A cable arm grips a server rail by a sheet-metal channel that slides over the rail's tongue, and this part latches it there. Datum is the channel's mouth at mid-height, on the inside of its web. The tongue is 1.3 mm thick and runs in a 1.9 mm gap against the web. Its two tines are 14 mm apart, each with a hole 8.5 to 11 mm from mid-height whose loaded edge is 6 mm in. The channel's lips leave 22.5 mm open behind. Fixings are two 2 mm rivets 27 mm in, 3.3 mm either side of centre. A travel stop with a 2 mm tail sits 18 mm in, and a push pad with a 3 mm peg 8.5 mm in. The latch must snap in by itself, hold 100 N and let go under 30 N on the pad. Yearly need: 100,000.

Snapping in and letting go by finger call for a soft leaf, and holding 100 N for hooks loaded along the leaf. Hard 301 stainless strip, 0.38 mm thick, does both in one piece from a progressive die, with bends of four thicknesses.

The leaf is 13 mm wide, to pass between the tines. From its rivets it steps 2 mm off the web, so the tongue slides beneath it. Near the mouth it widens into two wings, bent back 55 degrees until they touch the web. These are the hooks, 5.5 mm long. A ramp on the mouth side lets the tongue lift them, and their square backs take the pull at 50 N each, at most about 35 MPa in shear where the ramp narrows them.

At the pad, 18.5 mm from the rivets, the stiffness is about 5.3 N/mm. Lifting the hooks' backs by 1.9 mm takes some 8 N before any preload, well under 30 N.

The part in CadQuery (millimetres):

```python
"""Latch spring. Leaf with two hooks, which lie on the web and stand in the holes of the rail's tongue"""

from math import cos, radians, sin
import cadquery as cq

LEAF_T = 0.38
LEAF_R = 1.52
RIVET_HOLE = 2.1
PEG_HOLE = 3.1
PAD_Y = 8.5
LEAF_RISE, LEAF_W, LEAF_ROOT, LEAF_A = 2, 13, 6.2, 35
RIVET_Y, RIVET_Z = 27, 3.3
HOOK_Y, HOOK_L, HOOK_A, HOOK_Z = 0.5, 5.5, 55, 8.2
HOOK_RAMP, HOOK_LEAD = 4, 0.9  # the ramp begins so far back in the hook's bend, outside the tongue's way
LIMIT_Y = 18


def bend(radius, angle):
    """The way across and along that an arc takes from its first tangent."""
    return radius * (1 - cos(radians(angle))), radius * sin(radians(angle))


RIVETS = [(RIVET_Y, side * RIVET_Z) for side in (1, -1)]
LEAF_MID_R = LEAF_R + LEAF_T / 2
LEAF_OUTER_R = LEAF_R + LEAF_T
LEAF_TOP = RIVET_Y + LEAF_ROOT / 2
STEP_ACROSS, STEP_ALONG = bend(LEAF_MID_R, LEAF_A)
LATCH_SLOPE = (LEAF_RISE - 2 * STEP_ACROSS) / sin(radians(LEAF_A))
LATCH_STEP_L = 2 * STEP_ALONG + LATCH_SLOPE * cos(radians(LEAF_A))
HOOK_LEG = (LEAF_RISE - LEAF_R * (1 - cos(radians(HOOK_A)))) / sin(radians(HOOK_A))

hook = (
    cq.Workplane("XZ", origin=(0, HOOK_Y, 0))
    .moveTo(-LEAF_RISE - LEAF_T, LEAF_W / 2)
    .lineTo(-LEAF_RISE - LEAF_T, HOOK_Z)
    .tangentArcPoint(bend(LEAF_OUTER_R, HOOK_A))
    .polarLine(HOOK_LEG, 90 - HOOK_A)
    .polarLine(LEAF_T, -HOOK_A)
    .polarLine(HOOK_LEG, 270 - HOOK_A)
    .tangentArcPoint(bend(-LEAF_R, HOOK_A))
    .lineTo(-LEAF_RISE, LEAF_W / 2)
    .close()
    .extrude(-HOOK_L)
)

# a ramp leads the tongue in
across, along = bend(LEAF_MID_R, HOOK_A)
root = (-LEAF_RISE - LEAF_T / 2 + across, HOOK_Y, HOOK_Z + along)
ramp = (
    cq.Workplane(cq.Plane(root, (0, 1, 0), (cos(radians(HOOK_A)), 0, -sin(radians(HOOK_A)))))
    .polyline([(0, -HOOK_LEAD), (HOOK_RAMP, HOOK_LEG), (0, HOOK_LEG)])
    .close()
    .extrude(2 * LEAF_T, both=True)
)
hook = hook.cut(ramp)

leaf = (
    cq.Workplane("XY")
    .moveTo(0, LEAF_TOP)
    .lineTo(0, LEAF_TOP - LEAF_ROOT)
    .tangentArcPoint(bend(-LEAF_OUTER_R, LEAF_A))
    .polarLine(LATCH_SLOPE, 270 - LEAF_A)
    .tangentArcPoint(bend(-LEAF_R, LEAF_A))
    .lineTo(-LEAF_RISE, HOOK_Y)
    .lineTo(-LEAF_RISE - LEAF_T, HOOK_Y)
    .lineTo(-LEAF_RISE - LEAF_T, LEAF_TOP - LEAF_ROOT - LATCH_STEP_L)
    .tangentArcPoint(bend(LEAF_OUTER_R, LEAF_A))
    .polarLine(LATCH_SLOPE, 90 - LEAF_A)
    .tangentArcPoint(bend(LEAF_R, LEAF_A))
    .lineTo(-LEAF_T, LEAF_TOP)
    .close()
    .extrude(LEAF_W / 2, both=True)
)

holes = (
    cq.Workplane("YZ")
    .pushPoints([*RIVETS, (LIMIT_Y, 0)])
    .circle(RIVET_HOLE / 2)
    .extrude(-2 * LEAF_RISE)
)
peg_hole = cq.Workplane("YZ").center(PAD_Y, 0).circle(PEG_HOLE / 2).extrude(-2 * LEAF_RISE)

result = leaf.union(hook).union(hook.mirror("XY")).cut(holes).cut(peg_hole)
```
